Between two columns of drawers, this post ties the inner runners to a pair of upright poles at the cabinet's front. The poles are 28 mm thick, centred 14.5 mm either side of the middle; their rear crests are the datum plane. Binding cane stands 1.4 mm proud of that plane, up to 190 mm above the floor.

Three runners lie against each side, at 38 mm from the middle. They are 24 mm thick and 55 mm high, with undersides at 117, 299 and 481 mm. Their 4 mm screws enter 18 mm behind the plane, 31 mm above each underside, and reach 26 mm in. Someone leaning on an open drawer puts about 380 N down on one side. It must be screwed to the poles by a hand working between the runners. Quantity: 400 a year, indoors.

The runners' spacing depends on this piece, so it is planed beech, which gives true faces that a pole can't. It is 76 mm wide, to set the runners apart, and 419 mm high, from the lowest underside to the top of the highest runner.

A thickness of 28 mm puts the runner screws well inside the wood. Their pilots are 27 mm deep from each side, which leaves about 20 mm between opposite tips.

Four countersunk holes take screws into the poles, at 231 and 413 mm above the floor, in the gaps between runners. Shared evenly, 380 N is 95 N on each screw. But it comes down on one side, where the drawer rides on the outer half of a runner, about 56 mm off the middle, and that moment of 21.3 Nm adds about 57 N sideways and 9 N down, so the worst screw takes about 119 N.

The lowest 82 mm of the front face is routed back 2 mm. This leaves room for the binding cane between post and poles, so that the post can lie flat on them above it. Otherwise it is sawn and drilled in a jig.

The model, in FreeCAD:

```python
"""Front post, lying on its back: y is the height above the floor, and z = 0 the plane of the poles' rear crests, with the poles toward +z."""

import FreeCAD as App
import Part
from FreeCAD import Vector

POLE = 28
DEPTH = 382  # between the centres of the cabinet's front and rear frames
BASE_Z = 140
PITCH = 182
DRAWER_LEVELS = [BASE_Z + PITCH * k for k in range(3)]
CENTRE_X = 14.5
SIDES = (-1, 1)
SCREW_D, CLEAR_D, PILOT_D = 4, 4.5, 3
CASE_SCREW = 50
DRAWER_X = 201.5
FLOOR_T = 4
INNER_W = 279
INNER_H = 119
FLOOR_Z, BOX_Z = 10, 24  # groove above the box's edge, box above the level
BOX_H = FLOOR_Z + FLOOR_T + INNER_H
KICK_PLAY = 2
RUNNER_X, RUNNER_W, LIP_H = INNER_W / 2, 24, 8
KICK_Z = BOX_Z + BOX_H + KICK_PLAY - PITCH
CASE_Z, CASE_H = BASE_Z + KICK_Z, 2 * PITCH + BOX_Z + LIP_H - KICK_Z
POST_W, POST_T = 2 * (DRAWER_X - RUNNER_X - RUNNER_W), 28
POST_Y = (POLE + POST_T) / 2
POST_SCREW_YS, POST_SCREW_Z = (POST_Y + 4, DEPTH - POST_Y - 4), 8
POST_RELIEF_H, POST_RELIEF = 82, 2  # over the lashing at the foot of the centre poles


def pilot(at, along, d, depth):
    """Blind hole with a drill point."""
    tip = at + along * depth
    return Part.makeCylinder(d / 2, depth, at, along).fuse(
        Part.makeCone(d / 2, 0, 0.3 * d, tip, along)
    )


FRONT_POST_ZS = [z + PITCH / 2 for z in DRAWER_LEVELS[:2]]  # between the runners, where a hand has room
FRONT_POST_SCREWS = [(s * CENTRE_X, z) for z in FRONT_POST_ZS for s in SIDES]

post = Part.makeBox(POST_W, CASE_H, POST_T, Vector(-POST_W / 2, CASE_Z, -POST_T))
relief = Part.makeBox(
    POST_W, POST_RELIEF_H, POST_RELIEF, Vector(-POST_W / 2, CASE_Z, -POST_RELIEF)
)
post = post.cut(relief)

for s in SIDES:
    for z in DRAWER_LEVELS:
        at = Vector(s * POST_W / 2, z + POST_SCREW_Z, POLE / 2 - POST_SCREW_YS[0])
        post = post.cut(pilot(at, Vector(-s, 0, 0), PILOT_D, CASE_SCREW - RUNNER_W + 1))

# countersunk from the back face
for x, y in FRONT_POST_SCREWS:
    at = Vector(x, y, -POST_T)
    hole = Part.makeCylinder(CLEAR_D / 2, POST_T, at)
    sink = Part.makeCone(SCREW_D, 0, SCREW_D, at)
    post = post.cut(hole.fuse(sink))

result = post
Part.show(result)
```
